In a glass piston pump, an O-ring (7 × 3 mm) holds the cylinder down on its seal, and this part passes the ring's 145 N to the end of the glass. Taking the cylinder's top face as zero: the glass is Ø9 outside, with a Ø4.5 bore chamfered to Ø5.1; a plastic jacket round it ends at 1.5 mm with a Ø9.3 mouth; the O-ring must rest on a flat at 3.7 mm, inside a Ø13.8 chamber. A piston of Ø4.49 slides through the middle and must not be touched. The jacket grows more than the glass at 121 °C in the autoclave, and none of the load may go into it. 20,000 are needed a year.

The O-ring's cord runs on a 10 mm circle, while the glass ends at 9 mm, so the pad is a short stem with a flange. The Ø9 stem drops into the jacket's Ø9.3 mouth, which centres it. The flange is Ø12.8 and 1.5 mm thick, and the load overhangs the stem by only half a millimetre.

The flange's underside lies at 2.2 mm, 0.7 mm above the jacket's end. It therefore cannot land there, and all 145 N reaches the glass: over the ring from Ø5.2 to Ø9 that is about 3.4 MPa.

The bore is Ø5.2, which clears the piston by 0.35 mm a side, and it widens upward. Glass-filled PP stands the autoclave and creeps less than plain PP. The pad is moulded and parted under the flange, so no flash lies on either loaded face.

The model, in OpenSCAD:

```openscad
// Thrust pad. Passes the O-ring's load to the end of the glass, which holds the cylinder down on its seal.

$fn = 96;

cylinder_d = 9;
pad_d = 12.8;
pad_h = 3.7;
pad_flange = 1.5;
pad_bore = 5.2;

stem = cylinder_d / 2;
flange = pad_d / 2;
bore = pad_bore / 2;
neck = pad_h - pad_flange;

rotate_extrude()
    polygon([
        [bore, 0],
        [stem, 0],
        [stem, neck],
        [flange, neck],
        [flange, pad_h],
        [bore + 0.5, pad_h],
        [bore, neck]
    ]);
```
